- The on/off button in the roof of a toy drone, pressed by a fingertip.
- Datum: top of the switch's plunger, z up, mm.
- Switch: plunger 3.5 across, 0.25 travel, 1.6 N. The switch's body begins at z -3.5.
- Roof: from z 2.2 to 3.3, with a round hole 6.35 across over the plunger.
- The button must follow the plunger without jamming, be felt above the roof even when pressed, and not fall out through the hole.
- One on each drone, 300,000 a year.

The top is at z 4.0, so the button stands 0.7 mm above the roof and still 0.45 mm when pressed. It is an ABS moulding, 5.9 mm across at the top, with about 0.4 mm of play in the hole so that a switch soldered slightly off centre doesn't bind it.

A flange of 7.6 mm sits between z 0.5 and 1.4. It can't pass the hole, and it has 0.8 mm to the roof above it.

Below, a skirt reaches 1.8 mm down over the plunger. Its seat is the plunger's own size, with four crush ribs that are 0.1 mm tight across; they give way a little and hold the button on without a close bore. The skirt stays 1.7 mm above the switch's body, far more than the travel. A core of 2.6 mm hollows the middle and leaves 1.2 mm under the fingertip. The top edge is rounded by 0.6 mm.

The model, in CadQuery:

```python
"""Power button. Stands on the switch's plunger at z = 0."""

import math
import cadquery as cq

DRAFT = 1.0
CRUSH = 0.1
BOARD_Z = 34.4
BOARD_T = 1
BUTTON_D = 6
SWITCH_H = 7
BUTTON_TOP, PLUNGER_D, BUTTON_FLANGE = 46.4, 3.5, (0.5, 1.4)  # the flange from the plunger's top


def slope(angle):
    return math.tan(math.radians(angle))


def peg(d, root, tip, draft):
    """A drafted boss, or the pin of a hole, of diameter d at its tip."""
    height = abs(tip - root)
    cone = cq.Solid.makeCone(
        d / 2 + height * slope(draft), d / 2, height, cq.Vector(0, 0, root), cq.Vector(0, 0, tip - root)
    )
    return cq.Workplane(obj=cone)


def ribbed_seat(d, mouth, floor):
    """A seat in plastic for a plain round part: a bore of the part's own size with four flat crush ribs."""
    plane = cq.Workplane("XY", origin=(0, 0, mouth))
    ribs = plane.rect(d - CRUSH, d - CRUSH).extrude(floor - mouth)
    return plane.circle(d / 2).extrude(floor - mouth).intersect(ribs)


top = BUTTON_TOP - BOARD_Z - BOARD_T - SWITCH_H
flange = (
    cq.Workplane("XY", origin=(0, 0, BUTTON_FLANGE[0]))
    .circle((BUTTON_D + 1.6) / 2)
    .extrude(BUTTON_FLANGE[1] - BUTTON_FLANGE[0])
)

result = (
    peg(BUTTON_D - 0.1, BUTTON_FLANGE[1], top, DRAFT)
    .edges(">Z")
    .fillet(0.6)
    .union(flange)
    .union(peg(5.4, BUTTON_FLANGE[0], -1.8, DRAFT))
    .cut(ribbed_seat(PLUNGER_D, -1.8, 0))
    .cut(peg(2.6, 0, top - 1.2, DRAFT))
    .cut(peg(3.2, -1.8, -1.4, 35))
)
```
